The deck closes the 326 x 382 mm chassis of a display robot and steadies the column that carries the screens. Positions are from its middle, x sideways and y to the rear.

- Eight posts below, each with two M3 threads: x ±138.5 and ±153.5 at y ±183; x ±74.5 and ±89.5 at y ±161. The top must stay flush there.
- Two 30 x 60 uprights pass through at x ±45, long side along y.
- Column brackets: M6 screws from above at (±45, ±48). A push on the screens puts 660 N on them, in the deck's plane.
- Body feet: M4 screws from above at (±135, ±20).
- Battery tabs touch the deck's underside at x ±84 and ±134, y 58. Batteries leave sideways, with their leads taken off first.
- Cable ways of at least 50 x 35 at (0, ±54).
- Speaker lead: 12 mm grommet at (-120, -155).
- Two 5 mm holes at (±137, -105).
- Indoors; 20 a year.

The 660 N lies in the deck's own plane, where a flat plate is stiff, so 3 mm aluminium 5052 does. It is laser-cut, and its edges are broken on a router.

The post screws are countersunk, which keeps the top flush. For the M6 and M4 screws the plate is too thin to tap, so it has 8.7 and 5.4 mm holes for self-clinching nuts.

The battery tabs reach the deck's underside, so metal above them would short the poles. A notch 38 mm wide runs in 95 mm from each side edge, over both tabs. Because it is open at the edge, the tabs clear the deck when the battery slides out.

The uprights pass with 0.3 mm of play all round. The two cable windows are 54 x 40 with 8 mm corners, which rubber edging can follow.

The part in build123d (millimetres):

```python
"""Deck."""

from collections import namedtuple
from build123d import *

SHEET = 2
PLATE = 3
CLEAR = {2: 2.4, 2.5: 2.9, 3: 3.4, 4: 4.5, 5: 5.5, 6: 6.6, 8: 9}
SINK_D = 6.8  # ISO 10642 M3
Clinch = namedtuple("Clinch", "hole d high")
CLINCH = {3: Clinch(4.2, 6.3, 1.5), 4: Clinch(5.4, 7.9, 2), 6: Clinch(8.7, 11, 4)}
CHASSIS_W = 326
CHASSIS_L = 382
Profile = namedtuple("Profile", "cell thread depth slot")  # two square cells; slot: half a T-slot as (across, depth)
POST = Profile(15, 3, 9, [(1.7, 0), (1.7, 1.1), (2.85, 1.1), (2.85, 3.2), (1.6, 4.5)])
UPRIGHT = Profile(30, 8, 22, [(4.1, 0), (4.1, 2.1), (8.25, 2.1), (8.25, 5.2), (4.45, 9)])
CORNER_POST = (CHASSIS_W / 2 - SHEET - POST.cell, 183)
INNER_POST = (82, 161)
DECK_HOLE, DECK_HOLE_D = (137, -105), 5
GROMMET_AT, GROMMET_D = (-120, -155), 12
DECK_WINDOW, DECK_WINDOW_R, DECK_WINDOW_Y = (54, 40), 8, 54  # cable ways under the pedestal
UPRIGHT_X = 45
GUSSET_HOLE = 18
NOTCH, NOTCH_Y, NOTCH_R = (95, 38), 55, 8  # the deck is open over the terminals, out to its edge
FOOT_SCREW = (135, 20)
DOWN = (Align.CENTER, Align.CENTER, Align.MAX)
THROUGH = 2000


def corners(x, y):
    return [(-x, -y), (x, -y), (-x, y), (x, y)]


def both(x, y):
    return [(-x, y), (x, y)]


def circles(plane, points, d):
    with BuildSketch(plane) as sketch:
        with Locations(*points):
            Circle(d / 2)
    return sketch.sketch


def bore(plane, points, d, depth=THROUGH):
    """Holes that go into the piece from a plane that faces out of it."""
    extrude(circles(plane, points, d), amount=depth, dir=-plane.z_dir, mode=Mode.SUBTRACT)


def window(plane, points, size, depth=THROUGH, radius=2):
    with BuildSketch(plane) as sketch:
        with Locations(*points):
            RectangleRounded(*size, radius)
    extrude(sketch.sketch, amount=depth, dir=-plane.z_dir, mode=Mode.SUBTRACT)


def countersunk(plane, points, depth):
    """For ISO 10642 M3."""
    bore(plane, points, CLEAR[3], depth)
    with Locations(*[plane.location * Pos(*p) for p in points]):
        Cone(CLEAR[3] / 2, SINK_D / 2, (SINK_D - CLEAR[3]) / 2, align=DOWN, mode=Mode.SUBTRACT)


TOP = Plane.XY.offset(THROUGH / 2)  # for holes right through, placed by x and y
POSTS_AT = corners(*CORNER_POST) + corners(*INNER_POST)
POST_SCREWS = [(x + dx, y) for x, y in POSTS_AT for dx in (-POST.cell / 2, POST.cell / 2)]
GUSSET_SCREWS = corners(UPRIGHT_X, UPRIGHT.cell + GUSSET_HOLE)

with BuildPart() as deck:
    with BuildSketch():
        RectangleRounded(CHASSIS_W, CHASSIS_L, 2)
    extrude(amount=PLATE)
    countersunk(Plane.XY.offset(PLATE), POST_SCREWS, PLATE)
    window(TOP, both(UPRIGHT_X, 0), (UPRIGHT.cell + 0.6, 2 * UPRIGHT.cell + 0.6), radius=1.5)
    window(TOP, [(0, -DECK_WINDOW_Y), (0, DECK_WINDOW_Y)], DECK_WINDOW, radius=DECK_WINDOW_R)
    window(TOP, both(CHASSIS_W / 2, NOTCH_Y), (2 * NOTCH[0], NOTCH[1]), radius=NOTCH_R)
    bore(TOP, GUSSET_SCREWS, CLINCH[6].hole)
    bore(TOP, corners(*FOOT_SCREW), CLINCH[4].hole)
    bore(TOP, both(*DECK_HOLE), DECK_HOLE_D)
    bore(TOP, [GROMMET_AT], GROMMET_D)

result = deck.part
```
